Fingers must be kept out of a conveyor's chain drive, which runs on the outside of an upright side plate; the cover comes off with a spanner for monthly greasing, is hosed at 80 °C, and 30 are built a year. From the upper shaft's axis, the chain is 89 mm across at the upper wheel and 73 mm at the lower one, 273 mm below; a tensioner in a 9 mm slot through the plate reaches 79 mm to the rear, the shaft's end stands 70 mm off the plate, and a handwheel's rim passes 117 mm to the front. Four 14 mm pillars with M8 studs stand 80 mm to either side, 98 mm above and 312 mm below the axis, with their shoulders 93.5 mm off the plate, which narrows to 200 mm behind the chain, centred on the shaft.

The plate stands behind the chain, so a five-sided box is enough: 200 x 450 x 95 mm, folded from 1.5 mm stainless 304 with its corners welded shut. It has no slots, so no finger gets through it; the plate's slot still needs its own cover. Without a drain, hose water that enters by that slot or the rim stands on the level lower wall and can only seep out at the plate. So that wall has two 8 mm holes, one near each end, which are too small for a finger to reach the chain 21 mm above.

The depth follows from the pillars. Their 93.5 mm and the sheet's 1.5 mm make 95 mm, so the rim meets the plate just as the face seats on the shoulders. That leaves 23 mm in front of the shaft's end.

At 200 mm wide it matches the plate behind it, covers the tensioner and stays 17 mm clear of the handwheel. It reaches 332 mm below the upper shaft, about 21 mm past the chain.

Four 9 mm holes go over the M8 studs. They would also take the guard upside down, with its drains on top, so an arrow etched in the face points up. With 0.21 m² of sheet it weighs 0.21 x 1.5 x 7.9 = 2.5 kg, which one fitter can hold while undoing the nuts.

The part in CadQuery (millimetres):

```python
"""Chain guard. The origin is in the middle of the face's outside, 107 mm below the upper shaft's axis; y points down and z to the plate."""

import cadquery as cq

SIDES = (-1, 1)
SHEET = 1.5
THREAD = {4: (7, 2.8, 3.2, 4.5, 0.7), 5: (8, 3.5, 4.7, 5.5, 0.8), 6: (10, 4, 5.2, 6.6, 1), 8: (13, 5.3, 6.8, 9, 1.25), 10: (16, 6.4, 8.4, 11, 1.5), 14: (21, 8.8, 12.8, 15, 2)}
CLEAR = {d: row[3] for d, row in THREAD.items()}
GUARD_W = 200
GUARD_H = 450
GUARD_DEPTH = 95
GUARD_NUTS = (160, 410)
DRAIN_D = 8  # two holes in the lower wall, at +y; the arrow etched in the face points to -y


def channel(plane, width, height, t, bend):
    """Section of a folded U that stands on y = 0, by its outside sizes."""
    r = bend + t
    return (
        cq.Workplane(plane)
        .moveTo(-width / 2, height)
        .vLineTo(r)
        .tangentArcPoint((r, -r))
        .hLineTo(width / 2 - r)
        .tangentArcPoint((r, r))
        .vLineTo(height)
        .hLine(-t)
        .vLineTo(r)
        .tangentArcPoint((-bend, -bend))
        .hLineTo(-width / 2 + r)
        .tangentArcPoint((-bend, bend))
        .vLineTo(height)
        .close()
    )


def fold(plane, span, run, depth):
    """Floor with two opposite walls, which reach past the bends towards the corners."""
    corner, seam = 2 * SHEET, 0.2
    walls = (
        cq.Workplane(plane)
        .pushPoints([(way * (span - SHEET) / 2, (depth + corner) / 2) for way in SIDES])
        .rect(SHEET, depth - corner)
        .extrude(run / 2 - SHEET - seam, both=True)
    )
    return channel(plane, span, depth, SHEET, SHEET).extrude(run / 2 - corner, both=True).union(walls)


def pan(length, width, depth):
    """Sheet folded up on four sides; the walls meet edge to edge for the corner welds."""
    return fold("XZ", length, width, depth).union(fold("YZ", width, length, depth))


result = (
    pan(GUARD_W, GUARD_H, GUARD_DEPTH)
    .copyWorkplane(cq.Workplane("XY"))
    .rarray(*GUARD_NUTS, 2, 2)
    .circle(CLEAR[8] / 2)
    .cutBlind(SHEET)
    .copyWorkplane(cq.Workplane("XZ", origin=(0, GUARD_H / 2, GUARD_DEPTH / 2)))
    .rarray(GUARD_NUTS[0], 1, 2, 1)
    .circle(DRAIN_D / 2)
    .cutBlind(SHEET)
)
```
